A robot's telescoping leg needs a carrier that joins its two feet and is driven past a fixed servo. Datum: the carrier's middle at mid-stroke, X along the leg.

- Feet seat at x ±115, each on two M2.5 screws 20 mm apart along Z. Each foot has two grooves for tenons, along Z at y ±20.55, 39.2 × 1.3 mm and 2 mm deep.
- Two rails, 57 × 7 mm with M2 holes at 15 mm pitch, lie on y −20, flush with the ends.
- A 12-tooth pinion drives it: module 2, 25°, profile shift +0.2, 28 mm over its tips, axis at x −24, z 4, at y −28 to −20. The carrier must also work turned half round about Z.
- The servo and its tray fill x −37 to 41, |y| up to 19.4, and stay still while the carrier moves ±16.5 mm.
- The surrounding tube leaves |y| 28.5 and z −19.6 to 19.8.
- Loads: 125 N at the teeth, 100 N at a foot; 33 N landing on a foot's tip, 47 mm off centre.
- 40 a year, dry indoor use, low mass.

The carrier must pass round a servo that stands in its middle. I therefore join two end troughs by a pair of racks, one each side, and leave a 142 mm opening between. With a rack on both sides it works either way round.

It is filament-printed in PLA, which lies flat over 230 mm. Printed on its back, its layers run along the thrust. The teeth bend across the layers, so they are stubby: 3.8 mm high and 4.9 mm thick at the root. At 125 N on the tip that gives about 18 MPa.

The drive acts 23.65 mm off the feet's line. Each rack therefore runs on 30 mm as a taper into the trough's side, past the end of the opening, and the two work as a frame.

Walls are 0.9 mm and the racks are hollow, with a thicker rim under the half that the pinion uses. A groove locates each rail. Tenons 1.6 mm high set the feet square, and brass inserts take the screws.

The part in CadQuery (millimetres):

```python
"""Slider."""

import math
import cadquery as cq

M2, M25 = 2, 2.5
INSERT_D, INSERT_L, INSERT_RELIEF = {M2: 3, M25: 3.5}, {M2: 3, M25: 4}, 1.5  # holes for brass heat-set inserts
LEAD_IN, PLAY, RUNNING = 0.4, 0.2, 0.3  # entry chamfers; between pieces that locate each other; between pieces that pass each other
SLEEVE_W = 52
WALL = 2
TREAD_R = 125
FOOT_H = 10
FOOT_SCREWS = 20
SLIDER_L, SLIDER_D, SLIDER_W = 2 * (TREAD_R - FOOT_H), 42, 39
SLIDER_WALL, BOX_L, BAY_L, BAY_R, BAY_RIM = 0.9, 34, 142, 14, 2  # end boxes and the opening between them
TENON_L, STILE, FOOT_NUT = 1.6, 5, 7  # tenons that set the foot square; what stays of the inner walls; bosses for the foot's inserts
RAIL_BOSS, RAIL_GROOVE = 6, 1  # rail bed
MODULE, PINION_TEETH, PRESSURE, SHIFT, BACKLASH = 2, 12, 25, 0.2, 0.3  # coarse and stubby, as the rack's teeth bend across their printed layers
PINION_D = 28
RACK_TEETH, RACK_L, RACK_W, RACK_FILLET = 14, 98, 6.7, 1
RACK_ADDENDUM, ROOT_PLAY = 1.8, 0.4  # the rack's tips over its datum line; room under the pinion's tips
RACK_TAPER, TAPER_HOLLOW = 30, 20  # a rack runs out into the slider's side beyond the opening in the floor, so that racks and floor make a stiff frame
RACK_FLOOR, RACK_ROOF, RACK_RIM = 0.8, 0.85, 4.25  # a rack is hollow, with a thick rim under the half that the pinion runs on
PITCH_R, TOOTH_PITCH = MODULE * PINION_TEETH / 2, math.pi * MODULE
SERVO_W = 36
HORN_PROUD = 2
SERVO_FACE = SLEEVE_W / 2 - WALL - HORN_PROUD
SERVO_Z = SERVO_FACE - SERVO_W / 2
RACK_Y, RACK_LINE = SERVO_W / 2 + HORN_PROUD + RUNNING, SERVO_Z - PITCH_R - SHIFT * MODULE  # the racks' inner faces and datum line
RACK_ROOT, RACK_TIP = SERVO_Z - PINION_D / 2 - ROOT_PLAY, RACK_LINE + RACK_ADDENDUM
RIB = 1.2
RAIL_L = 57
RAIL_W = 7
RAIL_PITCH = 15
RAIL_HOLES = 4
RAIL_Y = SLIDER_D / 2 - RAIL_GROOVE
RAIL_X = (SLIDER_L - RAIL_L) / 2
SIDES = (1, -1)
RAIL_BORES = [(k - (RAIL_HOLES - 1) / 2) * RAIL_PITCH for k in range(RAIL_HOLES)]
RAIL_SCREWS = [RAIL_BORES[0], *RAIL_BORES[2:]]  # the two outer holes and the innermost


def gable_window(width, height):
    """An opening with a pointed top, which prints without support; it stands on its sill."""
    return [(-width / 2, 0), (width / 2, 0), (width / 2, height - width / 2), (0, height), (-width / 2, height - width / 2)]


end, side, floor, box = SLIDER_L / 2, SLIDER_D / 2, -SLIDER_W / 2, SLIDER_L / 2 - BOX_L
inner_d, inner_w, bed_from, groove = SLIDER_D - 2 * SLIDER_WALL, SLIDER_W - 2 * SLIDER_WALL, end - RAIL_L, (RAIL_W + PLAY) / 2
root, rack_end, rack_face, boss = RACK_ROOT, RACK_L / 2, RACK_Y + RACK_W, RAIL_GROOVE + INSERT_L[M2]

# one half: a trough that closes into a box at the end
slider = (
    cq.Workplane("XZ")
    .polyline([(rack_end, floor), (end, floor), (end, -floor), (box, -floor), (box - 2 * STILE, groove + 3 * RAIL_GROOVE),
               (bed_from, groove + 3 * RAIL_GROOVE), (bed_from, 0), (rack_end, root)])
    .close()
    .extrude(side, both=True)
    .cut(cq.Workplane("XY").box(end - SLIDER_WALL, inner_d, inner_w, centered=(False, True, True)))
    .cut(cq.Workplane("XY", origin=(0, 0, floor + SLIDER_WALL)).box(2 * box, inner_d, SLIDER_W, centered=(True, True, False)))
)
rim = (  # the opening in its floor has a rim
    cq.Workplane("XY", origin=(0, 0, floor))
    .rect(BAY_L + 2 * BAY_RIM, inner_d + 2 * BAY_RIM)
    .extrude(BAY_RIM)
    .edges("|Z")
    .fillet(BAY_R + BAY_RIM)
    .intersect(cq.Workplane("XY", origin=(rack_end, 0, floor)).box(BAY_L, SLIDER_D, BAY_RIM, centered=(False, True, False)))
)
bay = cq.Workplane("XY", origin=(0, 0, floor)).rect(BAY_L, inner_d).extrude(BAY_RIM).edges("|Z").fillet(BAY_R)
slider = slider.union(rim).cut(bay)

# a web and two gables carry the box's roof; web and end wall are pierced
web = (
    cq.Workplane("XZ", origin=(end - BOX_L / 2, 0, 0))
    .rect(BOX_L, inner_w)
    .extrude(SLIDER_WALL / 2, both=True)
    .cut(
        cq.Workplane("XZ", origin=(box + (BOX_L - STILE) / 2, 0, floor + SLIDER_WALL))
        .polyline(gable_window(BOX_L - 2 * STILE, inner_w - STILE))
        .close()
        .extrude(SLIDER_WALL, both=True)
    )
)
eaves = -floor - 3 * SLIDER_WALL
gables = (
    cq.Workplane("YZ", origin=(box, 0, 0))
    .polyline([(side, -floor), (-side, -floor), (-side, eaves - side / 2), (-side / 2, eaves), (0, eaves - side / 2),
               (side / 2, eaves), (side, eaves - side / 2)])
    .close()
    .extrude(SLIDER_WALL)
)
slider = slider.union(web).union(gables)
for y in SIDES:
    slider = slider.cut(
        cq.Workplane("YZ", origin=(end, y * (inner_d / 2 + STILE - RIB) / 2, floor + SLIDER_WALL + RIB))
        .polyline(gable_window(inner_d / 2 - STILE - RIB, inner_w - 2 * RIB))
        .close()
        .extrude(-SLIDER_WALL)
    )

# the foot's two inserts, and a tenon on each narrow wall
end_face = cq.Workplane("YZ", origin=(end, 0, 0))
foot_screws = end_face.rarray(1, FOOT_SCREWS, 1, 2)
slider = (
    slider
    .union(foot_screws.polygon(4, FOOT_NUT * math.sqrt(2)).extrude(-INSERT_L[M25] - INSERT_RELIEF))
    .cut(foot_screws.circle(INSERT_D[M25] / 2).extrude(-INSERT_L[M25] - INSERT_RELIEF))
    .union(
        cq.Workplane("YZ", origin=(end, 0, 0))
        .rarray(SLIDER_D - SLIDER_WALL, 1, 2, 1)
        .rect(SLIDER_WALL, SLIDER_W)
        .extrude(TENON_L)
    )
    .edges("|Y and >X")
    .chamfer(LEAD_IN)
)

# rail bed, with a groove whose lower edge locates the rail
slider = slider.union(
    cq.Workplane("YZ", origin=(bed_from, 0, 0))
    .polyline([(-side, -groove - 3 * RAIL_GROOVE), (SLIDER_WALL - RAIL_Y, -groove - RAIL_GROOVE),
               (SLIDER_WALL - RAIL_Y, groove + RAIL_GROOVE), (-side, groove + 3 * RAIL_GROOVE)])
    .close()
    .extrude(RAIL_L)
)
for x in RAIL_SCREWS:
    slider = slider.union(
        cq.Workplane("YZ", origin=(RAIL_X + x, 0, 0))
        .polyline([(-side, -RAIL_BOSS / 2 - boss), (boss - side, -RAIL_BOSS / 2), (boss - side, RAIL_BOSS / 2), (-side, RAIL_BOSS / 2)])
        .close()
        .extrude(RAIL_BOSS / 2, both=True)
    )
slider = slider.cut(
    cq.Workplane("YZ", origin=(end, 0, 0))
    .polyline([(-RAIL_Y, -groove), (-RAIL_Y, groove), (-side, groove + RAIL_GROOVE), (-side, -groove - LEAD_IN), (LEAD_IN - side, -groove)])
    .close()
    .extrude(-RAIL_L)
).cut(
    cq.Workplane("XZ", origin=(RAIL_X, -RAIL_Y, 0))
    .pushPoints([(x, 0) for x in RAIL_SCREWS])
    .circle(INSERT_D[M2] / 2)
    .extrude(-INSERT_L[M2])
)

racks = (  # each rack runs out into the trough's side
    cq.Workplane("XY", origin=(0, 0, floor))
    .polyline([(0, RACK_Y), (rack_end + RACK_TAPER, RACK_Y), (rack_end + RACK_TAPER, side), (rack_end, rack_face), (0, rack_face)])
    .close()
    .extrude(root - floor)
    .mirror("XZ", union=True)
)
taper_hollows = (
    cq.Workplane("XY", origin=(0, 0, floor + RACK_FLOOR))
    .polyline([(rack_end, RACK_Y + SLIDER_WALL), (rack_end + TAPER_HOLLOW, RACK_Y + SLIDER_WALL), (rack_end, rack_face - SLIDER_WALL)])
    .close()
    .extrude(root - floor - RACK_FLOOR - RACK_ROOF)
    .mirror("XZ", union=True)
)
slider = slider.union(racks).cut(taper_hollows).mirror("YZ", union=True)

# the racks' teeth, with rounded roots, and their hollows
tooth_foot = (TOOTH_PITCH - BACKLASH) / 2 + 2 * (RACK_LINE - root) * math.tan(math.radians(PRESSURE))
tooth_tip = tooth_foot - 2 * (RACK_TIP - root) * math.tan(math.radians(PRESSURE))
profile = [(rack_end, root), (rack_end, root - RACK_ROOF), (-rack_end, root - RACK_ROOF), (-rack_end, root)]
for k in range(RACK_TEETH):
    x = (k - (RACK_TEETH - 1) / 2) * TOOTH_PITCH
    profile += [(x - tooth_foot / 2, root), (x - tooth_tip / 2, RACK_TIP), (x + tooth_tip / 2, RACK_TIP), (x + tooth_foot / 2, root)]
for y in SIDES:
    rack_y = y * (RACK_Y + RACK_W / 2)
    teeth = (
        cq.Workplane("XZ", origin=(0, rack_y, 0))
        .polyline(profile)
        .close()
        .extrude(RACK_W / 2, both=True)
        .edges("|Y")
        .edges(cq.selectors.BoxSelector((1 - rack_end, -2 * side, root - 0.1), (rack_end - 1, 2 * side, root + 0.1)))
        .fillet(RACK_FILLET)
    )
    slider = slider.union(teeth)
    for half, roof in ((y, RACK_RIM), (-y, RACK_ROOF)):
        slider = slider.cut(
            cq.Workplane("XY", origin=(half * (RACK_L - SLIDER_WALL) / 4, rack_y, floor + RACK_FLOOR))
            .box(RACK_L / 2 - 1.5 * SLIDER_WALL, RACK_W - 2 * SLIDER_WALL, root - floor - RACK_FLOOR - roof, centered=(True, True, False))
        )

result = slider
```
